Two slides in a taping machine are driven by ball screws, each running in two bought bearing supports whose axis lies 25 mm above their feet, while the slides need that axis 30 mm above their flat bases. This part makes up the difference under every support: the feet are 70 mm wide across the screw and either 24 or 20 mm long, and two M8 screws, 26 mm to each side of the axis, pass down into the base. The servo can push 2π x 1.9 x 0.9 / 0.010 = 1,074 N along the screw, guide blocks run at least 43 mm to one side of the axis, and 160 pieces a year are wanted.

The height is given: 30 − 25 = 5 mm. What matters is that the two pads under one screw are equally thick, or the screw would not run parallel to its rail. So the pad is a plain plate, milled from 6061-T6 and anodised.

In plan it is 20 x 70 mm, the foot of the shorter support. The longer support overhangs it by 2 mm at each end, which does no harm, and one pad serves all four places. At 35 mm from the axis it stays at least 8 mm clear of the guide blocks.

The two 9 mm holes let the M8 screws clamp support, pad and base together, so the pad needs no fixing of its own. Thrust is held by friction: at a coefficient of 0.15, 1,074 / 0.15 = 7.2 kN of clamping is needed, or 3.6 kN a screw, which an M8 can give.

The model, in CadQuery:

```python
"""Support pad."""

import cadquery as cq

CLEAR = {3: 3.4, 4: 4.5, 5: 5.5, 6: 6.6, 8: 9, 10: 11}
PAD_T = 5
FREE_L = 20
SUPPORT_W = 70
SUPPORT_HOLES = 52


def pair(apart):
    return (-apart / 2, apart / 2)


def make_support_pad():
    return (
        cq.Workplane("XY")
        .box(FREE_L, SUPPORT_W, PAD_T, centered=(True, True, False))
        .faces(">Z")
        .workplane(origin=(0, 0, PAD_T))
        .pushPoints([(0, y) for y in pair(SUPPORT_HOLES)])
        .hole(CLEAR[8])
    )


result = make_support_pad()
```
